Technicians need a record of where each of 24 fibres goes, at the place where the fibres are spliced. This part is that record, carried on the lid of the splice tray.

- Lid: smooth clear film, 216 by 80 mm, flexed by hand each time it is opened.
- From the lid's centre: finger holes 18 mm across at x ±73; rigid nibs, 4 mm wide, lap the long edges by 0.9 mm at x ±63. Keep clear of both.
- The fibre loops at both ends of the lid must stay visible.
- Written on by hand with a pen, one line for each fibre.
- Room above the lid: 2 mm.
- Dry indoor use, -10 to +60 °C; 3,000 a year.

Handwriting sets the size. In two columns of twelve, a label 106 by 73 mm gives each fibre a line 53 mm long and 6 mm high.

That width ends 53 mm from the lid's centre. The finger holes begin at 64 mm and the nibs at 61, so both stay clear, and the fibre loops beyond remain in sight.

The label is white self-adhesive PET film, 0.2 mm thick, with a matt topcoat made for writing on, since pen ink smears on bare PET. It bends with the lid and won't tear as paper would. A plain rectangle is cut on a steel-rule die.

The model, in FreeCAD:

```python
"""Route label."""

import FreeCAD as App
import Part
from FreeCAD import Vector

LABEL_T = 0.2
ROUTE_LABEL = (106, 73)

length, width = ROUTE_LABEL
label = Part.makeBox(length, width, LABEL_T, Vector(-length / 2, -width / 2, 0))

result = label
Part.show(result)
```
